When our little combat robot rams a wall, its lithium pouch battery slides forward with 40 N against a rigid plastic bulkhead. I need the cushion between them, 150 a year. It is fixed to the bulkhead's face, which is flat, 25 mm wide and 9.8 mm high, measured up from its lower edge to where a root radius begins. The face leans 6° over the battery. The battery's upper front edge crosses it 5.1 mm above that lower edge; everything higher faces air. At that edge the gap between bulkhead and battery is 1.35 mm over the first 9 mm of width and 1.65 mm over the rest. The battery should sit without rattling, and be lifted out often without sticking.

A pouch must not meet hard plastic, but a soft foam would be crushed flat by 40 N. I choose firm self-adhesive EVA, rated 250 kPa at 25% squeeze, and cut it from 1.5 mm sheet. Its glue is on the bulkhead side only, so the battery comes away clean.

At 1.5 mm it is squeezed by 0.15 mm where the gap is smallest, which takes up the play there. The outline is 24 x 9 mm with 1 mm corners, inside the flat face and clear of the root radius.

The battery covers only about 5 mm of the height, so a ram gives 40 / (24 × 5) = 0.33 MPa on average. If squeeze grows in step with pressure, that is 0.33 / 0.25 × 0.375 = 0.5 mm on average. But the load is uneven: from the battery's edge down to the pad's foot the lean opens the gap by 5 × tan 6° = 0.53 mm, and over 15.5 of the pad's 24 mm of width the gap is 0.3 mm wider. Where the gap is smallest, the battery's edge therefore squeezes the foam by about 0.5 + 0.53 / 2 + 0.3 × 15.5 / 24 = 0.96 mm, nearly two thirds of its thickness, and a ram test has to show that it does not bottom there.

CAD program (FreeCAD, mm):

```python
"""Front pad. The glued face is at z = 0; y points up the bulkhead, whose lower edge lies at y = -4.6."""

import FreeCAD as App
import Part
from FreeCAD import Vector

FRONT_PAD = (24, 9)
FRONT_PAD_T = 1.5
TAPE_R = 1
size = FRONT_PAD
thickness = FRONT_PAD_T

pad = Part.makeBox(size[0], size[1], thickness, Vector(-size[0] / 2, -size[1] / 2, 0))
corners = [e for e in pad.Edges if abs(e.CenterOfMass.z - thickness / 2) < 1e-6]
pad = pad.makeFillet(TAPE_R, corners)

result = pad
Part.show(result)
```
